- Closes the fan room of a safety cabinet at the front; comes off for filter changes.
- Datum: the cabinet's centre line, and the top of a ledge on the shell's front face, which leans back 9°.
- The ledge has a lip 3.5 mm off the shell, reaching 12.5 mm up.
- M4 nuts in the shell: seven at 396.5 mm up, 170 mm apart about the centre; three on each side, 608 mm out, at 74.5, 204.5 and 334.5 mm up.
- A foam seal, 3 mm thick and squeezed to 2 mm, lies behind the panel.
- Window guides stand 618 mm out on both sides. The upper seat ends 413 mm up.
- The sliding window's fittings pass 7.5 mm in front of the shell. Shut, the window hides the lowest 18 mm of the panel, which must still come off.
- The window hangs on two steel cables, one 536 mm out on each side, which cross the panel 22 mm in front of the shell on their way up to drums. A spring pulls on the drums. With the window shut, a plunger locks them, and the cables unscrew from the window.
- Suction behind it: at most 600 Pa.
- 300 a year.

The window passes so close that the panel has to stay flat. Seal and 1.5 mm sheet together take 3.5 mm, which just fits behind the ledge's lip. Low screw heads add 2.2 mm and leave 1.8 mm to the window's fittings.

Screws along the lower edge would sit behind the shut window. The panel therefore hooks 12 mm behind the lip and is screwed only at the top and sides, through thirteen 4.5 mm holes. The window's cables cross it and come off first, with the window shut and the drums locked, or the spring would whip them round. With the screws out too, it tips forward and lifts off.

It measures 1,233 x 408 mm, which leaves 1.5 mm to each guide. Suction helps: 600 Pa on a 1,200 x 362 mm opening pulls the panel onto its seal with 260 N.

The blank is laser-cut from DC01 steel with 4 mm corners and powder-coated. It needs no bend.

CAD program (CadQuery, mm):

```python
"""Service panel, about the middle of its back, which lies 204.5 mm above the ledge's top and 2 mm off the shell. y runs up the panel, z out toward the window."""

import cadquery as cq

SHEET = 1.5
PANEL = (1233, 408)
BOTH = (-1, 1)
CLEAR = {3: 3.4, 4: 4.5, 5: 5.5, 6: 6.6, 8: 9}
LEDGE_HOLES = [(8, 170 * n) for n in range(-3, 4)]
PANEL_HOLES = [(y, 192) for _, y in LEDGE_HOLES] + [(k * 608, 130 * n) for k in BOTH for n in (-1, 0, 1)]
t = SHEET

result = (
    cq.Workplane("XY")
    .box(*PANEL, t, centered=(True, True, False))
    .edges("|Z")
    .fillet(4)
    .cut(
        cq.Workplane("XY")
        .pushPoints(PANEL_HOLES)
        .circle(CLEAR[4] / 2)
        .extrude(t)
    )
)
```
